- Middle piece of the link that keeps a current collector's head level while its arm rises 2.1 m.
- The link's two pivots are 1581.5 apart. At each is an eye plate 30 thick, whose flat end, 44 wide, faces the other eye, 60 from its pivot.
- This part joins the two flat ends.
- Load: 1 kN along the link, push or pull, when the wire presses on one side of the head.
- It is lifted with the arm, so weight counts.
- Outdoors, at line voltage; 80 a year.

Pull is easy for any steel section this long; push decides, through buckling. A round tube resists it equally in every direction for little weight.

A 21.3 × 2.6 tube in S235 has a second moment of 6800 mm⁴. Between pivots 1581.5 apart it buckles at π² × 210 000 × 6800 / 1581.5² = 5.6 kN, more than five times the load. A stronger grade would not help, because buckling depends on stiffness, which is the same for all steels. The tube weighs under 2 kg.

It is sawn square to 1461.5, the distance between the eyes' flat ends, and butted against them. The 30 mm plates leave about 4 on each side of the tube for a weld all round, which also shuts the tube against rain.

The model, in OpenSCAD:

```openscad
// Guide rod.

$fn = 96;

GUIDE_FOOT = [1580, 30];
GUIDE_HEAD = [0, 100];

EYE_L = 60;
d = 21.3;
wall = 2.6;
length = norm(GUIDE_FOOT - GUIDE_HEAD) - 2 * EYE_L;

module pipe(d, wall) {
    difference() {
        circle(d = d);
        circle(d = d - 2 * wall);
    }
}

linear_extrude(height = length)
    pipe(d, wall);
```
